Base of a removable equipment box on a robot. Datum: the box's middle, x rearward.
- Stands on four pillars, 12 mm across, with M6 bolts from above: x ±140, y ±100. They hold its underside 3 mm above the robot's cover.
- Walls are spot welded on; their inner faces are at x ±167.6 and y ±126.8.
- Screwed down from above with M4, with no access below once the box is mounted: a rack (x -10 and 100, y ±102), a video computer (x -51 and 141, y 0) and a converter (x -150 and -74, y 40).
- A supply lead comes up at x -149, y -60, through a grommet for an 18 mm hole in 2 mm sheet.
- Load: 10 kg with the box, and a sideways push of 100 N, 311 mm up.
- Indoors. 200 a year.

A push of 100 N at the top makes 31 N m. Over the 200 mm between the bolt rows that is 156 N, or 78 N a bolt, to be passed from the walls into the pillars.

The floor is a shallow tray of 2 mm DC01 steel, laser-cut and bent. Flanges 19 mm high stand up on all four sides. They are the seams for the spot welds, and they stiffen the sheet close to the bolts. Each flange stops 6 mm short of the corner, so the bends do not collide.

Nobody can hold a nut under the floor once it is bolted on, so eight M4 nuts are pressed in from below for rack, computer and converter. They stand 2 mm out of the sheet, which leaves 1 mm to the robot's cover. The bolt holes are 6.6 mm, which lets the box settle on its four pillars. The lead's hole is 18 mm, in the sheet thickness that its grommet is made for.

The box is powder coated after welding.

CAD program (CadQuery, mm):

```python
"""Box floor.

The part's x and y start at the box's middle, but its z starts at the ground, 556 below its underside.
BOX_BOLTS and KIT_LEAD_AT count x from the robot's axle, which lies BOX_X ahead of the box's middle.
"""

import cadquery as cq

SIDES = (-1, 1)  # left, right
CLEAR = {3: 3.4, 4: 4.5, 5: 5.5, 6: 6.6, 10: 11}  # clearance holes by thread
CLINCH_HOLE = {4: 5.4, 5: 6.4}
SHEET_T = 2
BOX_X, BOX_BOLT_PITCH = 87, (280, 200)
BOX_BOLTS = [(BOX_X + i * BOX_BOLT_PITCH[0] / 2, s * BOX_BOLT_PITCH[1] / 2) for i in SIDES for s in SIDES]
GROMMET_HOLE = 18
KIT_LEAD_AT = (-62, -60)
EAR = 6  # fixing ears of the bought units
BOX_SIZE = (340, 256)
BOX_Z = 556
BOX_T = 1.2
BOX_FLANGE_H = 19
BOX_FLOOR_Z = BOX_Z + SHEET_T
RACK_X = 45
RACK_SCREWS = [(RACK_X + i * 55, s * 102) for i in SIDES for s in SIDES]
BOX_UNITS = {"video": ((RACK_X, 0), (180, 140, 60)), "converter": ((-112, 40), (64, 44, 28)), "terminal": ((RACK_X, 0), (130, 110, 45))}


def channel(length, width):
    """A bent sheet along x, with a flange up each side and an inner bend radius of SHEET_T."""
    inside = (
        cq.Workplane(origin=(0, 0, BOX_FLOOR_Z))
        .box(length, width - 2 * SHEET_T, BOX_FLANGE_H, centered=(True, True, False))
        .edges("|X and <Z")
        .fillet(SHEET_T)
    )
    return (
        cq.Workplane(origin=(0, 0, BOX_Z))
        .box(length, width, BOX_FLANGE_H, centered=(True, True, False))
        .edges("|X and <Z")
        .fillet(2 * SHEET_T)
        .cut(inside)
    )


def unit_screws(centre, size):
    return [(centre[0] + i * (size[0] / 2 + EAR), centre[1]) for i in SIDES]


BOX_FLOOR_UNITS = [p for name in ("video", "converter") for p in unit_screws(*BOX_UNITS[name])]

x, y = BOX_SIZE[0] / 2 - 2 * BOX_T, BOX_SIZE[1] / 2 - BOX_T
floor = channel(2 * (x - 3 * SHEET_T), 2 * y).union(
    channel(2 * (y - 3 * SHEET_T), 2 * x).rotate((0, 0, 0), (0, 0, 1), 90)
)

holes = (
    cq.Workplane(origin=(0, 0, BOX_Z))
    .pushPoints([(u - BOX_X, v) for u, v in BOX_BOLTS])
    .circle(CLEAR[6] / 2)
    .extrude(SHEET_T)
    .pushPoints([(KIT_LEAD_AT[0] - BOX_X, KIT_LEAD_AT[1])])
    .circle(GROMMET_HOLE / 2)
    .extrude(SHEET_T)
    .pushPoints(RACK_SCREWS + BOX_FLOOR_UNITS)
    .circle(CLINCH_HOLE[4] / 2)
    .extrude(SHEET_T)
)

result = floor.cut(holes)
```
